- Carries one side of a sweeper's hopper and turns it to empty it.
- Datum: the outer face of a 6 mm pad on the hopper's side, with a 30.2 mm centre hole. Six 9 mm holes lie on a 70 mm circle, at 22.5°, 67.5° and 112.5° to each side of straight back; M8 × 20 screws on 1.6 mm washers come through the pad from its inner face.
- A bush in the fixed cradle, bore 40 mm, lies 32 to 44 mm out.
- A gearmotor's hollow shaft, bore 30 mm with an 8 mm key slot, lies 45 to 120 mm out. It must be held endwise.
- Torque: 300 N·m, 450 at peak. Weight on the bush: up to 1 kN.
- 135° of turn per dump, in wet dust. 100 a year.

Torque comes in through a key and leaves through a bolted face, so this is a flanged shaft, turned from C45 and zinc plated.

- Flange: 90 mm across, 12 mm thick, with six tapped M8 holes. At 450 N·m each screw carries 450 / 0.035 / 6 = 2.1 kN. A 30 mm spigot, 4 mm long, centres it in the pad.
- Journal: 39.92 mm, running out to 45 mm and so right through the bush.
- Shaft: 29.97 mm, with a seat for a key 8 mm wide and 63 mm long. Peak torsion is 85 MPa before the keyway's effect.

The step from 40 to 30 mm is the shoulder for the gearmotor's hollow shaft. The trunnion ends at 119 mm, 1 mm inside that shaft, so a plate on an M10 end screw pulls the hollow shaft hard against the shoulder. One screw then holds the drive endwise, and the hopper can be taken out again.

The part in OpenSCAD (millimetres):

```openscad
// Drive trunnion; z runs outward from the pad's outer face. The gearmotor's hollow shaft seats on its shoulder.
// With driving = false this makes the plain trunnion for the hopper's other side, which floats in its bush.

$fn = 192;
eps = 0.01;

HOPPER_Y = 275;
GEARBOX_Y = 325;
GEARBOX_W = 76;

TRUNNION_PCD = 70;
PAD_Y = HOPPER_Y + 6;
TRUNNION_BOLTS = [for (k = [0:5]) 45 * (k - 2.5)];  // all behind the back wall
JOURNAL_L = GEARBOX_Y + 1 - PAD_Y;
TRUNNION_L = JOURNAL_L + GEARBOX_W - 2;
driving = true;

ends = driving
    ? [[39.92, 12, JOURNAL_L], [29.97, JOURNAL_L, TRUNNION_L]]
    : [[39.92, 12, JOURNAL_L + 12]];

// A turned piece from its steps [diameter, from z, to z], with a lead-in at both ends.
module stepped(steps, lead = 0.5) {
    points = [for (s = steps) for (z = [s[1], s[2]]) [s[0] / 2, z]];
    n = len(points);
    first = points[0];
    last = points[n - 1];
    rotate_extrude()
        polygon(concat(
            [[0, first[1]], [first[0] - lead, first[1]], [first[0], first[1] + lead]],
            [for (i = [1:n - 2]) points[i]],
            [[last[0], last[1] - lead], [last[0] - lead, last[1]], [0, last[1]]]
        ));
}

// A round-ended seat for a DIN 6885 key, on the +x side of a shaft along z.
module keyway(width, floor_x, z0, z1, height = 20) {
    translate([floor_x, 0, 0])
        rotate([90, 0, 90])
            linear_extrude(height)
                hull()
                    for (z = [z0 + width / 2, z1 - width / 2])
                        translate([0, z]) circle(d = width);
}

// M10 in the end of a shaft.
module end_thread(z) {
    translate([0, 0, z - 22]) cylinder(d = 10, h = 22 + eps);
    translate([0, 0, z - 27]) cylinder(d = 8.5, h = 27 + eps);
}

difference() {
    stepped(concat([[30, -4, 0], [90, 0, 12]], ends), lead = 1);

    for (a = TRUNNION_BOLTS)
        rotate([0, 0, a])
            translate([TRUNNION_PCD / 2, 0, -eps])
                cylinder(d = 8, h = 12 + 2 * eps);

    if (driving) {
        keyway(8, 11, JOURNAL_L + 6, JOURNAL_L + 69);
        end_thread(TRUNNION_L);
    }
}
```
